A carbon tube, 25 mm outside and 22 mm inside, carries a drone's rotor. This part joins it to the fold hinge. Origin on the pivot, x outward, y along the pivot, z up.

The tube's axis lies at z = 23. The hinge has cheeks 32.2 mm apart and a 6 mm pin in two flanged bushes: 8 mm outside, 5 mm body, 1 mm flange. In flight the part leans on a stop whose face is at x = -10, from z = 34 to 44. Folded 90° down, it rests on a plate edge 7 mm inboard of the pivot, 14 mm below it.

A 7 mm lock pin comes in from +y at x = 23, z = 0, as far as y = 10, and must hold both positions. The tube's end is notched for it at x = 0. Cables run through the tube; a thin antenna lead passes below it, under the pivot.

Worst load: 62 N·m, lifting. Outdoors, 600 a year.

I need a socket above, a pivot below and a flat back, all in one stiff piece. That suits milling from 7075-T6.

- **Socket:** 25.3 mm bore, 48 mm deep, for a 0.15 mm glue line. Behind it a 21 mm hole passes the cables and leaves a shoulder for the tube. At the 29 mm nose the full 62 N·m over 1,007 mm³ is 62 MPa.
- **Keels:** two, each 6 mm thick, carry the bushes. The 18 mm slot between them lets the antenna lead through.
- **Stop:** the rear face meets the bridge from z = 34 to 38. 1.7 kN on about 56 mm² is 30 MPa.
- **Lock:** one 7.2 mm hole at x = 23, z = 0 for flight. The other is at x = 0, z = 23, which a 90° fold brings to the same place.
- **Folded stop:** the keels end at z = -7, which becomes the contact with the plate edge.

A 3 mm hole on top takes a screw that holds the tube while the glue sets.

CAD program (FreeCAD, mm):

```python
"""Arm root. A socket for the tube, on two keels that carry the pivot bushes. The lock has one hole for flight and one for the folded arm."""

import FreeCAD as App
import Part
from FreeCAD import Vector

ARM_RISE = 23
BOTH = (-1, 1)
LEAD_IN = 0.4
ROOT_D, ROOT_BACK, ROOT_FRONT, ROOT_KEEL, ROOT_KEEL_FRONT, ROOT_SLOT = 30, -10, 42, 7, 30, 18
TUBE_D = 25
TUBE_START = -6
CABLE_BORE = 21
ROOT_BORE, ROOT_SCREW_X = TUBE_D + 0.3, 22  # a glue line of 0.15
BUSH_D = 8
LOCK_X = ARM_RISE
LOCK_HOLE = 7.2
UP = Vector(0, 0, 1)


def boss(d, at, along, length):
    """A round boss."""
    return Part.makeCylinder(d / 2, length, at, along)


def drill(part, d, at, along, depth):
    return part.cut(boss(d, at, along, depth))


def lead_in(part, d, at, along, size=LEAD_IN):
    """A 45 degree chamfer on the mouth of a bore."""
    return part.cut(Part.makeCone(d / 2 + size, d / 2 - size, 2 * size, at, along))


def point(y, z):
    """A point of the profile, on the back face."""
    return Vector(ROOT_BACK, y, z)


r, slot_r = ROOT_D / 2, ROOT_SLOT / 2
slot_top = ARM_RISE - r - ROOT_D / 2 + r - 0 if False else ARM_RISE - r
slot_z = slot_top - slot_r
outline = [
    Part.Arc(point(r, ARM_RISE), point(0, ARM_RISE + r), point(-r, ARM_RISE)),
    Part.LineSegment(point(-r, ARM_RISE), point(-r, -ROOT_KEEL)),
    Part.LineSegment(point(-r, -ROOT_KEEL), point(-slot_r, -ROOT_KEEL)),
    Part.LineSegment(point(-slot_r, -ROOT_KEEL), point(-slot_r, slot_z)),
    Part.Arc(point(-slot_r, slot_z), point(0, slot_top), point(slot_r, slot_z)),
    Part.LineSegment(point(slot_r, slot_z), point(slot_r, -ROOT_KEEL)),
    Part.LineSegment(point(slot_r, -ROOT_KEEL), point(r, -ROOT_KEEL)),
    Part.LineSegment(point(r, -ROOT_KEEL), point(r, ARM_RISE)),
]
profile = Part.Face(Part.Wire([e.toShape() for e in outline]))
root = profile.extrude(Vector(ROOT_KEEL_FRONT - ROOT_BACK, 0, 0))
root = root.fuse(boss(ROOT_D - 1, Vector(ROOT_KEEL_FRONT, 0, ARM_RISE), Vector(1, 0, 0), ROOT_FRONT - ROOT_KEEL_FRONT))
mouth, back = Vector(ROOT_FRONT, 0, ARM_RISE), Vector(ROOT_BACK, 0, ARM_RISE)
root = drill(root, ROOT_BORE, mouth, Vector(-1, 0, 0), ROOT_FRONT - TUBE_START)
root = drill(root, CABLE_BORE, back, Vector(1, 0, 0), TUBE_START - ROOT_BACK)
root = lead_in(root, ROOT_BORE, mouth, Vector(-1, 0, 0))
root = lead_in(root, CABLE_BORE, back, Vector(1, 0, 0))
root = drill(root, BUSH_D, Vector(0, ROOT_D / 2, 0), Vector(0, -1, 0), ROOT_D)
root = drill(root, LOCK_HOLE, Vector(LOCK_X, ROOT_D / 2, 0), Vector(0, -1, 0), ROOT_D / 2)
root = drill(root, LOCK_HOLE, Vector(0, ROOT_D / 2 + 1, LOCK_X), Vector(0, -1, 0), ROOT_D / 2)
for s in BOTH:
    root = lead_in(root, BUSH_D, Vector(0, s * ROOT_D / 2, 0), Vector(0, -s, 0))
root = drill(root, 3, Vector(ROOT_SCREW_X, 0, ARM_RISE), UP, ROOT_D)

result = root
Part.show(result)
```
